Five leads of 6, 6, 5, 5 and 3.5 mm pass through the middle of a robot's elbow drive, whose hollow motor shaft spins round them at 3,000 rpm; this part keeps them apart from it and turns with the forearm. Measured back from the elbow hub's front face, the hub has a 26.5 mm recess 3 deep and then a 22 mm bore to 28 mm, the spinning shaft has a 23 mm bore from 84.5 to 143 mm, and a 20 × 32 × 7 mm ball bearing stands from 168 to 175 mm, with a fixed cover 0.5 mm behind it. The forearm casting closes the recess with a 15 mm wall and a 23 mm hole. The drive may warm by 30 °C, and we build 300 a year.

Leads slide on this tube whenever the elbow moves, so it is acetal, turned from tube stock. Its 18 mm bore is 41% full with all five leads.

A 26 × 3 mm collar drops into the hub's recess, and the forearm casting shuts it in, so no screw is needed. Beside it the outside is 21.9 mm for the hub's bore. From there a 21 mm stem leaves 1 mm all round inside the spinning shaft.

If only one end were held, the leads could push so long and thin a stem against the spinning shaft. The far end is therefore turned to 19.9 mm, to slide in the ball bearing. At 19.95 mm it would do so only when cool: 30 °C warmer, it would grow by 19.95 mm × 0.00011 × 30 = 0.066 mm across, while the play would be 0.05 mm and the steel ring's bore gains only 0.007 mm, so it would grip the ring by about 0.01 mm. At 19.9 mm, 0.04 mm of play is left when warm.

It must be free to grow: 174 mm × 0.00011 × 30 = 0.6 mm. The end stops 1 mm inside the bearing's far face, 1.5 mm from the cover. At the front the tube stands out 16 mm, just past the casting's wall, with a 1 mm chamfer for the leads.

CAD program (CadQuery, mm):

```python
"""Cable guide."""

import cadquery as cq

PLATE_Y, PLATE_T = 62, 12  # front face and thickness of elbow plate and anchor post
LEAD = 0.5  # lead-in chamfer of seats and spigots
CAN_ROOF_Z = 138
ELBOW_OUTPUT = PLATE_Y + PLATE_T + 1
PLATE_BEARING_WIDE = 10  # 6816
GUIDE_BEARING_BORE, GUIDE_BEARING_WIDE = 20, 7  # 6804
CUP_IN = 9
BEARING_Y = PLATE_Y + CUP_IN - 2 * PLATE_BEARING_WIDE
HUB_IN = 6
HUB_LONG = ELBOW_OUTPUT - BEARING_Y + HUB_IN
GUIDE, GUIDE_BORE, GUIDE_STEM = 22, 18, 21  # cable guide through the elbow: seat, bore and stem
GUIDE_COLLAR, GUIDE_OUT = (26, 3), 16  # its collar is shut in between hub and forearm root
GUIDE_GROWTH = 1  # its far end stops so much short in its bearing, since acetal grows in the warm drive
GUIDE_LONG = GUIDE_OUT + HUB_LONG + CAN_ROOF_Z + GUIDE_BEARING_WIDE - GUIDE_GROWTH


def guide_section():
    """From the journal at the cover's end toward the forearm; both mouths are eased for the cables."""
    r, stem, journal, bore = (GUIDE - 0.1) / 2, GUIDE_STEM / 2, (GUIDE_BEARING_BORE - 0.1) / 2, GUIDE_BORE / 2
    collar, thick = GUIDE_COLLAR
    face, step = GUIDE_LONG - GUIDE_OUT, GUIDE_BEARING_WIDE + 1
    start = face - HUB_LONG
    return [
        (bore, 0.3), (bore + 0.3, 0), (journal - 0.3, 0), (journal, 0.3),
        (journal, step), (stem, step + LEAD), (stem, start), (r, start + LEAD),
        (r, face - thick), (collar / 2, face - thick), (collar / 2, face), (r, face),
        (r, GUIDE_LONG - LEAD), (r - LEAD, GUIDE_LONG), (bore + 1, GUIDE_LONG), (bore, GUIDE_LONG - 1),
    ]


def make_cable_guide():
    return cq.Workplane("XZ").polyline(guide_section()).close().revolve(360, (0, 0, 0), (0, 1, 0))


result = make_cable_guide()
```
